Stacked 16 mm deep, these sheets form the toothed iron cups on a stepper motor's rotor, 3.7 million sheets a year. On the shaft axis they sit on a 20.03 mm core with a groove 4.02 mm wide and 1.6 mm deep; outside lies a 0.1 mm air gap to a 49 mm stator bore whose teeth have a 7.2 degree pitch, and a 44 mm magnet ring lies against one face of every cup. A cup is nominally 31 of these sheets and one end sheet, a separate part with 2 mm holes right through for the last pegs, so that no peg stands out of the cup. The two cups at a magnet must stand half a tooth pitch apart, a machine must be able to pick up a cup and tell its faces apart, and six cups share 12.2 N m.

Half a pitch between cups would normally need two sheets or a setting jig. Here a tang in the bore, 4 mm wide and 1.3 mm high, runs in the shaft's groove, and the teeth stand a quarter pitch off it. A cup turned face down is then half a pitch on, so one shape does both jobs.

The sheets are 0.5 mm M400-50A, stamped in a progressive die. Fifty teeth match the stator's pitch. The gaps between them are 1.85 mm wide at the rim, 0.9 mm at the floor and 1.4 mm deep, which leaves tips of about 1.2 mm on stronger roots. The 48.8 mm outside is ground once the cups are on the shaft, to hold the air gap.

The 20 mm bore is a press fit. Four half-sheared pegs on a 16 mm radius lock the sheets together. Two 3 mm holes serve the gripper, and stand 20 degrees askew of the tang, which tells the faces apart.

The model, in CadQuery:

```python
"""Rotor lamination."""

from math import cos, radians, sin
import cadquery as cq

SHEET = 0.5
BORE = 49
TEETH = 50
TOOTH_PITCH = 360 / TEETH
GAP_W, GAP_FLOOR, GAP_DEPTH = 1.85, 0.9, 1.4  # between two teeth
LOCK_D, LOCK_H = 2, 0.25  # half-sheared interlock pegs
AIR_GAP = 0.1
ROTOR_D = BORE - 2 * AIR_GAP
ROTOR_BORE = 20  # the shaft is this thick to stand the magnets' side pull
KEY_W, KEY_H = 4, 1.3  # a tang in each sheet's bore runs in the shaft's groove, and clocks the cup to about 0.1 degree
ROTOR_LOCK_R, ROTOR_LOCKS = 16, 4
INDEX_D, INDEX_R, INDEX_ANGLE = 3, 16, 20  # a gripper's holes; they stand askew of the tang, so they tell a cup's two faces apart


def polar(r, angle):
    return r * cos(radians(angle)), r * sin(radians(angle))


def gap_corners(radius, way, past=GAP_DEPTH / 2):
    """The gap between two teeth on +x; way is +1 where it cuts outward from that radius, -1 inward. It runs past the teeth's tips."""
    mouth, floor = radius - way * past, radius + way * GAP_DEPTH
    wide = GAP_W + (GAP_W - GAP_FLOOR) * past / GAP_DEPTH
    return [(mouth, -way * wide / 2), (floor, -way * GAP_FLOOR / 2), (floor, way * GAP_FLOOR / 2), (mouth, way * wide / 2)]


ROTOR_GAPS = [TOOTH_PITCH * (k + 0.25) for k in range(TEETH)]
CUP_LOCKS = [polar(ROTOR_LOCK_R, 360 / ROTOR_LOCKS * (k + 0.5)) for k in range(ROTOR_LOCKS)]
INDEX_HOLES = [polar(INDEX_R, INDEX_ANGLE + a) for a in (0, 180)]


def rotor_sheet():
    tang = cq.Workplane("XY").center(ROTOR_BORE / 2, 0).rect(2 * KEY_H, KEY_W).extrude(SHEET)
    gap = cq.Workplane("XY").polyline(gap_corners(ROTOR_D / 2, -1)).close().extrude(SHEET).val()
    gaps = (
        cq.Workplane("XY")
        .polarArray(0, ROTOR_GAPS[0], 360, TEETH)
        .eachpoint(lambda loc: gap.moved(loc))
    )
    index_holes = cq.Workplane("XY").pushPoints(INDEX_HOLES).circle(INDEX_D / 2).extrude(SHEET)
    return (
        cq.Workplane("XY")
        .circle(ROTOR_D / 2)
        .circle(ROTOR_BORE / 2)
        .extrude(SHEET)
        .union(tang)
        .cut(gaps)
        .cut(index_holes)
    )


locks = cq.Workplane("XY").pushPoints(CUP_LOCKS).circle(LOCK_D / 2).extrude(LOCK_H)

result = rotor_sheet().cut(locks).union(locks.translate((0, 0, SHEET)))
```
